Visible in a robot's open mouth, this gum holds the lower teeth on the jaw; x is across, y rearward from the jaw's pivot, and z = 0 lies 68 mm below that pivot. It sits on the jaw's metal web at z = 38, which ends in front at y = −52 and has 3.4 mm holes at (±10, −44), between arms at x ±38 and behind a chin whose inside is at y = −68 in the middle. The twelve teeth are one piece, joined by a rail at z 43.5 to 46: they follow a half ellipse of half width 23.5, depth 34 and front y −57, bite at z = 50 and end at z = 42, with widths from the middle of 6.8, 5.2, 5.6, 5.0, 5.0 and 6.8 and thicknesses of 4.5, 4.2, 5.2, 6.0, 6.4 and 7.4 mm; the front pair bites with 15 N, and ten gums are needed yearly.

Twelve tapered sockets on a curve are a shape for printing, and resin gives the fine, smooth surface that shows in an open mouth.

The gum is a band that follows the teeth's ellipse, 5 mm to each side of it. The thickest tooth then still has more than 1 mm of wall. The band rises from the web to z = 45, so the roots stand about 3 mm deep, with nearly 4 mm of floor beneath them. Under the side teeth this passes the bite straight down. The four front teeth stand ahead of the web, so there the gum bends: 15 N, 5 mm ahead of the web's edge, make 75 N·mm. Suppose the 2.5 mm floor behind them took this alone, over the 12 mm where it joins the band in front (in the middle a slit up to 1 mm wide parts the two): it would see 75 / (12 × 2.5² / 6) = 6 MPa, and printing resins break at some 50 MPa.

The sockets are 0.1 mm larger than the teeth all round, for glue. A channel joins them: it takes the rail between the teeth and lets glue spread along the row.

Between the two sides lies a 2.5 mm floor with 3.4 mm holes over those in the web. Recesses of 6.4 mm above them let M3 button heads sit flat, so the denture can be unscrewed with its teeth in place.

CAD program (FreeCAD, mm):

```python
"""Lower gum."""

import math
import FreeCAD as App
import Part
from FreeCAD import Vector

BOND = 0.2
JAW_WEB_Z = 35
JAW_T = 3
CHIN_SCREWS = [(10, -44), (-10, -44)]
TEETH = [(7.6, 4.5, 0), (5.8, 4.2, 0.6), (6.2, 5.2, 0.4), (5.6, 6, 1), (5.6, 6.4, 1.6), (7.6, 7.4, 2.2), (7.4, 7.4, 2.8)]
LOWER_ARCH = (23.5, 34, -57)
LOWER_BITE_Z = 50
CLEAR = {2.5: 2.9, 3: 3.4, 4: 4.5, 5: 5.5}


def prism(corners, span):
    """Extrudes an outline along z over span."""
    points = [Vector(x, y, span[0]) for x, y in corners]
    outline = Part.makePolygon(points + points[:1])
    return Part.Face(outline).extrude(Vector(0, 0, span[1] - span[0]))


def bore(places, d, span):
    return [Part.makeCylinder(d / 2, span[1] - span[0], Vector(x, y, span[0])) for x, y in places]


def flipped(points):
    return [(-p[0], *p[1:]) for p in points]


def whole(half):
    """An outline from its right half."""
    return [*half, *flipped(half)[::-1]]


def polar(radius, angle):
    return radius * math.cos(math.radians(angle)), radius * math.sin(math.radians(angle))


def ellipse(center, x_radius, y_radius, angle=0):
    """A level ellipse, turned by angle about its center; it starts on its major axis."""
    x_axis = Vector(*polar(x_radius, angle), 0)
    y_axis = Vector(*polar(y_radius, angle + 90), 0)
    if y_radius > x_radius:
        curve = Part.Ellipse(center + y_axis, center - x_axis, center)
    else:
        curve = Part.Ellipse(center + x_axis, center + y_axis, center)
    return Part.Wire([curve.toShape()])


def arch_point(arch, run):
    """The place and heading on the right half of a dental arch, run along it from the middle."""
    half, depth, front = arch
    point, turn = Vector(0, front, 0), 0
    while run > 0:
        turn += 0.1
        ahead = Vector(half * math.sin(math.radians(turn)), front + depth * (1 - math.cos(math.radians(turn))), 0)
        run, step, point = run - (ahead - point).Length, ahead - point, ahead
    return point, math.degrees(math.atan2(step.y, step.x))


def arch_band(arch, width, span, end=-22):
    """Extrudes a band that follows a dental arch."""
    half, depth, front = arch
    center = Vector(0, front + depth, span[0])
    height = span[1] - span[0]
    inner, outer = [
        Part.Face(ellipse(center, half + w, depth + w)).extrude(Vector(0, 0, height)) for w in width
    ]
    back = Part.makeBox(100, 100, height, Vector(-50, end, span[0]))
    return outer.cut(inner).cut(back)


def tooth_row(arch, bite, way, height, narrow, play=0):
    """Crowns that grow from the bite and taper into the gum: fourteen upward (way 1), or twelve downward (-1)."""
    crowns, run = [], 0
    for width, thick, back in TEETH if way > 0 else TEETH[:-1]:
        width *= narrow
        (point, heading), run = arch_point(arch, run + width / 2), run + width
        shape = [(0, 0.8, 0.2 + thick / 22), (0.14, 1.02, 0.72), (0.4, 1.08, 1), (0.7, 1.03, 0.94), (1, 0.6, 0.6)]
        for side in (1, -1):
            sections = []
            for t, w, d in shape:
                center = Vector(side * point.x, point.y, bite + way * (back + t * (height - back + play)))
                sections.append(ellipse(center, w * width / 2 + play, d * thick / 2 + play, side * heading))
            crowns.append(Part.makeLoft(sections, True, False, False, 8))
    return crowns


floor = JAW_WEB_Z + JAW_T
gum = arch_band(LOWER_ARCH, (-5, 5), (floor, LOWER_BITE_Z - 5), end=-31)
gum = gum.fuse(prism(whole([(11, -51), (20, -40), (21, -34)]), (floor, floor + 2.5))).removeSplitter()
gum = gum.cut(arch_band(LOWER_ARCH, (-1.5, 1), (LOWER_BITE_Z - 8.2, LOWER_BITE_Z), -36.9))  # a channel for the glue joins the sockets down to their floors
gum = gum.cut(bore(CHIN_SCREWS, CLEAR[3], (floor, floor + 2.5)))
gum = gum.cut(bore(CHIN_SCREWS, 6.4, (floor + 2.5, LOWER_BITE_Z))).removeSplitter()
gum = gum.cut(tooth_row(LOWER_ARCH, LOWER_BITE_Z, -1, 8, 0.9, BOND / 2))

result = gum
Part.show(result)
```
